Between a vacuum cup's metal fitting and its soft lip, a flexible body must guide the lip, shorten under vacuum and spring back. Depths count from the fitting's seating face, which must stay free.

- Fitting, aluminium, to be embedded: flange 30.5 mm across down to 3.5 mm; plate 39 mm across from 3.5 to 6 mm, with eight 2.5 mm holes on a 34 mm circle; hub 22 mm across to 9.5 mm; bare end 14 mm across at 11 mm, with the air port and an 8 mm key socket.
- Lip, polyurethane rubber of 30 Shore A: flat ring, 37 to 45.5 mm across, at 41 mm depth. The joint is airtight and has no clamp.
- Stroke: 15 mm or more at 60 kPa below atmosphere. Tilt: 10 degrees any way.
- Pull: 120 N along the axis without collapsing.
- Limp goods must not block the port; air needs 58 mm².
- Neighbouring cups stand at 90 mm centres.
- Board dust, traces of oil, 10 to 40 °C.
- 10,000 a year.

One fold under the roof has about 12 mm of room to close, short of 15, so I use two; the second adds about 9 mm. They are 65.5 mm across.

The material is polyurethane rubber, which cures onto the lip's own family, at 60 Shore A so that the waists stay round under 120 N. The upper flanks are 2.7 mm thick. The lower ones are 1.9 mm beside the crest, so that this fold closes first, and thicken to 3 mm at the waists.

I transfer mould it onto the lip and round the primed fitting. Rubber closes over the plate, 2.5 mm thick above and below, and fills its holes. The solid core, 60.3 mm across, leaves through the 37 mm throat. That stretches the lower waist by 63%, which the first mouldings must prove.

Cleats 24 to 32 mm across hold limp goods off the port and pass inside the throat as the folds close. Four channels between them give 69 mm² for air.

The part in FreeCAD (millimetres):

```python
"""Bellows."""

import FreeCAD as App
import Part
from FreeCAD import Vector
from math import cos, radians, sin, tan

FOLD_D = 65.5
THROAT_D = 37
WAIST_D = 45.5
HEIGHT = 52  # from the free lip to the seating face
SPLIT_ANGLE = 14  # by which the finished cup turns this part, from the front toward the right; here the mould's split line runs front to back
LIP_H = 11  # up to the flat ring on which the two grades cure together
LOWER_CREST_Z = -31
FOLD_PITCH = 16
CREST_R = 2
FLANK_ANGLE = 27
TOP_FLANK_ANGLE = 38
WAIST_R = 1
COLLAR_D = 43.5
COLLAR_Z = -1
COLLAR_BLEND_R = 4
UPPER_WALL = 2.7  # keeps the upper waist round under vacuum and full pull
LOWER_WALL = 1.8  # before the rounding inside the crest, which leaves 1.9 at the thinnest: the lower fold is the softer hinge and closes first
LOWER_TAPER = 8  # degrees by which its flanks thicken toward the waists, to keep these round
UPPER_ROOT_R = 1.5  # inside the crests, where the folds hinge
LOWER_ROOT_R = 0.6
THROAT_R = 2.5
GUTTER_Z = -8.5  # the roof outside the cleats
ROOF_Z = -11
ROOF_R = 1.5
CLEAT_Z = -18  # the cleats keep thin goods off the port
CLEAT_INNER_D = 24
CLEAT_OUTER_D = 32
CLEAT_INNER_DRAFT = 10
CLEAT_OUTER_DRAFT = 5
CLEAT_R = 0.6
CHANNELS = 4  # they keep the air way open between the cleats
CHANNEL_ANGLE = 15  # of the first channel, from the gate
CHANNEL_W = 5
CHANNEL_DEPTH = 4
GATE_D = 3  # the trimmed stubs of the two gates
GATE_H = 0.3
GATE_PCD = 37.5
SEAM_W = 0.3  # the fine bead along the mould's split
SEAM_H = 0.1
FLANGE_D = 30.5
FLANGE_CHAMFER = 1
ANCHOR_D = 39  # a plate buried in the collar carries the pull
ANCHOR_DEPTH = 3.5
ANCHOR_T = 2.5
ANCHOR_HOLES = 8  # the bellows runs through them and can't twist off
ANCHOR_HOLE_D = 2.5
ANCHOR_PCD = 34
HUB_D = 22
HUB_DEPTH = 9.5
END_D = 14  # the bare end in the roof, on which the insert stands in the mould
EDGE = 0.3  # lead-ins and broken edges
CORNER_R = 0.4  # turned inside corners
INSERT_ANGLE = 30  # of the plate's first hole in the finished cup; any angle serves
UPPER_CREST_Z = LOWER_CREST_Z + FOLD_PITCH
BOND_Z = LIP_H - HEIGHT
ORIGIN = Vector(0, 0, 0)
AXIS = Vector(0, 0, 1)


def slope(angle):
    return tan(radians(angle))


def half_section(*corners):
    """A closed outline in the XZ plane through corners (r, z), or (r, z, radius) where one is rounded."""
    points = [Vector(c[0], 0, c[1]) for c in corners]
    turns = []
    for i, corner in enumerate(corners):
        point = points[i]
        if len(corner) == 2:
            turns.append((point,))
            continue
        radius = corner[2]
        back = (points[i - 1] - point).normalize()
        ahead = (points[(i + 1) % len(points)] - point).normalize()
        half_angle = back.getAngle(ahead) / 2
        setback = radius / tan(half_angle)
        inward = (back + ahead).normalize()
        middle = point + inward * (radius / sin(half_angle) - radius)
        turns.append((point + back * setback, middle, point + ahead * setback))
    edges = []
    for i, turn in enumerate(turns):
        edges.append(Part.LineSegment(turns[i - 1][-1], turn[0]).toShape())
        if len(turn) == 3:
            edges.append(Part.Arc(*turn).toShape())
    return Part.Face(Part.Wire(edges))


def ring(shape, count, start_angle=0):
    """Copies of a shape, evenly spaced around the axis."""
    return [shape.rotated(ORIGIN, AXIS, start_angle + i * 360 / count) for i in range(count)]


def flank_z(crest_z, angle, r, wall=0, taper=0):
    """Height at radius r of the flank that leaves a crest at this angle (up if positive); with a wall and its taper, of the flank's inside."""
    lift = (CREST_R - wall) / cos(radians(angle)) + (FOLD_D / 2 - CREST_R - r) * slope(abs(angle) - taper)
    return crest_z + (lift if angle > 0 else -lift)


def apex(crest_z, top_angle, wall=0, taper=0):
    """Where the two flanks of a fold would meet."""
    gap = flank_z(crest_z, top_angle, 0, wall, taper) - flank_z(crest_z, -FLANK_ANGLE, 0, wall, taper)
    r = gap / (slope(top_angle - taper) + slope(FLANK_ANGLE - taper))
    return r, flank_z(crest_z, top_angle, r, wall, taper)


def skin_section():
    """All that the outside of the bellows encloses."""
    waist, collar = WAIST_D / 2, COLLAR_D / 2
    return half_section(
        (0, BOND_Z),
        (waist, BOND_Z),
        (waist, flank_z(LOWER_CREST_Z, -FLANK_ANGLE, waist), WAIST_R),
        (*apex(LOWER_CREST_Z, FLANK_ANGLE), CREST_R),
        (waist, flank_z(LOWER_CREST_Z, FLANK_ANGLE, waist), WAIST_R),
        (waist, flank_z(UPPER_CREST_Z, -FLANK_ANGLE, waist), WAIST_R),
        (*apex(UPPER_CREST_Z, TOP_FLANK_ANGLE), CREST_R),
        (collar, flank_z(UPPER_CREST_Z, TOP_FLANK_ANGLE, collar), COLLAR_BLEND_R),
        (collar, COLLAR_Z),
        (0, COLLAR_Z),
    )


def room_section():
    """The air inside the bellows: throat, two fold chambers, and the roof with its ring of cleats."""
    throat = THROAT_D / 2
    gutter = (flank_z(UPPER_CREST_Z, TOP_FLANK_ANGLE, 0, UPPER_WALL) - GUTTER_Z) / slope(TOP_FLANK_ANGLE)
    return half_section(
        (0, BOND_Z),
        (throat, BOND_Z),
        (throat, flank_z(LOWER_CREST_Z, -FLANK_ANGLE, throat, LOWER_WALL, LOWER_TAPER), THROAT_R),
        (*apex(LOWER_CREST_Z, FLANK_ANGLE, LOWER_WALL, LOWER_TAPER), LOWER_ROOT_R),
        (throat, flank_z(LOWER_CREST_Z, FLANK_ANGLE, throat, LOWER_WALL, LOWER_TAPER), THROAT_R),
        (throat, flank_z(UPPER_CREST_Z, -FLANK_ANGLE, throat, UPPER_WALL), THROAT_R),
        (*apex(UPPER_CREST_Z, TOP_FLANK_ANGLE, UPPER_WALL), UPPER_ROOT_R),
        (gutter, GUTTER_Z, ROOF_R),
        (CLEAT_OUTER_D / 2 + (GUTTER_Z - CLEAT_Z) * slope(CLEAT_OUTER_DRAFT), GUTTER_Z, ROOF_R),
        (CLEAT_OUTER_D / 2, CLEAT_Z, CLEAT_R),
        (CLEAT_INNER_D / 2, CLEAT_Z, CLEAT_R),
        (CLEAT_INNER_D / 2 - (ROOF_Z - CLEAT_Z) * slope(CLEAT_INNER_DRAFT), ROOF_Z, ROOF_R),
        (0, ROOF_Z),
    )


def insert_section():
    """The insert's outside below the seating face: end, hub, anchor plate and flange."""
    flange, anchor, hub, end = FLANGE_D / 2, ANCHOR_D / 2, HUB_D / 2, END_D / 2
    top, bottom = -ANCHOR_DEPTH, -ANCHOR_DEPTH - ANCHOR_T
    return half_section(
        (0, 0),
        (0, ROOF_Z),
        (end, ROOF_Z),
        (end, -HUB_DEPTH, CORNER_R),
        (hub - EDGE, -HUB_DEPTH),
        (hub, EDGE - HUB_DEPTH),
        (hub, bottom),
        (anchor - EDGE, bottom),
        (anchor, bottom + EDGE),
        (anchor, top - EDGE),
        (anchor - EDGE, top),
        (flange, top, CORNER_R),
        (flange, -FLANGE_CHAMFER),
        (flange - FLANGE_CHAMFER, 0),
    )


def bellows_skin():
    """The bellows before it is hollowed, with its seam and gate stubs."""
    # Turned so that the revolved faces close under the seam
    skin = skin_section().revolve(ORIGIN, AXIS, 360).rotated(ORIGIN, AXIS, 90)
    # Seam, front and back
    seam = skin_section().translated(Vector(SEAM_H, -SEAM_W / 2, 0)).extrude(Vector(0, SEAM_W, 0))
    # Both gates, a quarter turn from the seam
    gate = Part.makeCylinder(GATE_D / 2, GATE_H, Vector(GATE_PCD / 2, 0, COLLAR_Z))
    return skin.multiFuse(ring(seam, 2, 90) + ring(gate, 2)).removeSplitter()


def bellows_room():
    """The air inside, with the round-bottomed channels that part the cleats."""
    x, y = END_D / 2, CHANNEL_W / 2
    top, low = CLEAT_Z + CHANNEL_DEPTH, CLEAT_Z - CHANNEL_DEPTH
    sides = Part.makePolygon([Vector(x, -y, top - y), Vector(x, -y, low), Vector(x, y, low), Vector(x, y, top - y)])
    arc = Part.Arc(Vector(x, y, top - y), Vector(x, 0, top), Vector(x, -y, top - y)).toShape()
    profile = Part.Face(Part.Wire(sides.Edges + [arc]))
    channel = profile.extrude(Vector((CLEAT_OUTER_D - END_D) / 2 + CLEAT_R, 0, 0))
    # Turned so that the revolved faces close in a channel
    room = room_section().revolve(ORIGIN, AXIS, 360).rotated(ORIGIN, AXIS, CHANNEL_ANGLE)
    return room.multiFuse(ring(channel, CHANNELS, CHANNEL_ANGLE)).removeSplitter()


skin, room = bellows_skin(), bellows_room()
bellows = skin.cut(room)
# Bed of the insert
bellows = bellows.cut(insert_section().revolve(ORIGIN, AXIS, 360))
# Pegs through the anchor plate
peg = Part.makeCylinder(ANCHOR_HOLE_D / 2, ANCHOR_T, Vector(ANCHOR_PCD / 2, 0, -ANCHOR_DEPTH - ANCHOR_T))
bellows = bellows.multiFuse(ring(peg, ANCHOR_HOLES, INSERT_ANGLE - SPLIT_ANGLE)).removeSplitter()

result = bellows
Part.show(result)
```
